In a sailing drone that may be knocked flat, a 3 kg battery stands on a level shelf. This part keeps it from sliding and gives its hold-down strap a footing. Datum: the battery's centre on the shelf; x along the boat, y across (mm).

- Battery: 175 along x, 166 along y, 125 high. It stands on the shelf itself.
- The strap is 60 wide and passes over the battery along x. Its feet rest on this part from x = ±91 to ±121. It is 118 high inside, measured from under its feet, and holds a pad squeezed to 2 on the battery.
- M5 screws go down through the feet into the shelf at x = ±110, y = ±18.
- Room: ±130 along x, ±115 along y.
- Load: the battery's weight, 30 N, in any level direction.
- Damp air, perhaps bilge water.
- Ten a year.

The strap fixes the height: 125 mm of battery and 2 mm of pad, less 118 mm, leaves 9 mm. Marine plywood comes in that thickness, cuts on a laser without tooling and, once sealed, lives with damp.

A closed frame stops the battery in all four directions. Its window is 175.6 × 166.6 mm, 0.3 mm clear on each side, so the battery drops in but doesn't knock about. The 30 N push is spread over a whole 9 mm edge and hardly stresses it.

Outside it measures 242 × 190 mm. Along the boat the ends are 33 mm wide, which supports the strap's feet right to their tips. Across the boat nothing is bolted, so 11.7 mm is enough there. The outer corners have a 20 mm radius.

Four 5.5 mm holes let the strap's screws pass. The same screws clamp strap, cradle and shelf, so it needs no fixings of its own.

The part in build123d (millimetres):

```python
"""Battery cradle."""

from build123d import *

PLY = 9
CLEAR = {3: 3.4, 4: 4.5, 5: 5.5, 8: 9}  # ISO 273 clearance holes
BATTERY_SIZE = (175, 166, 125)
STRAP_T = 2
STRAP_FOOT = 30
STRAP_HALF = BATTERY_SIZE[0] / 2 + 1.5
STRAP_BOLTS = [(x * (STRAP_HALF + 21), y * 18) for x in (-1, 1) for y in (-1, 1)]

with BuildPart() as cradle:
    with BuildSketch():
        RectangleRounded(2 * (STRAP_HALF + STRAP_T + STRAP_FOOT), BATTERY_SIZE[1] + 24, 20)
        Rectangle(BATTERY_SIZE[0] + 0.6, BATTERY_SIZE[1] + 0.6, mode=Mode.SUBTRACT)
    extrude(amount=PLY)
    with Locations(*STRAP_BOLTS):
        Hole(CLEAR[5] / 2)

result = cradle.part
```
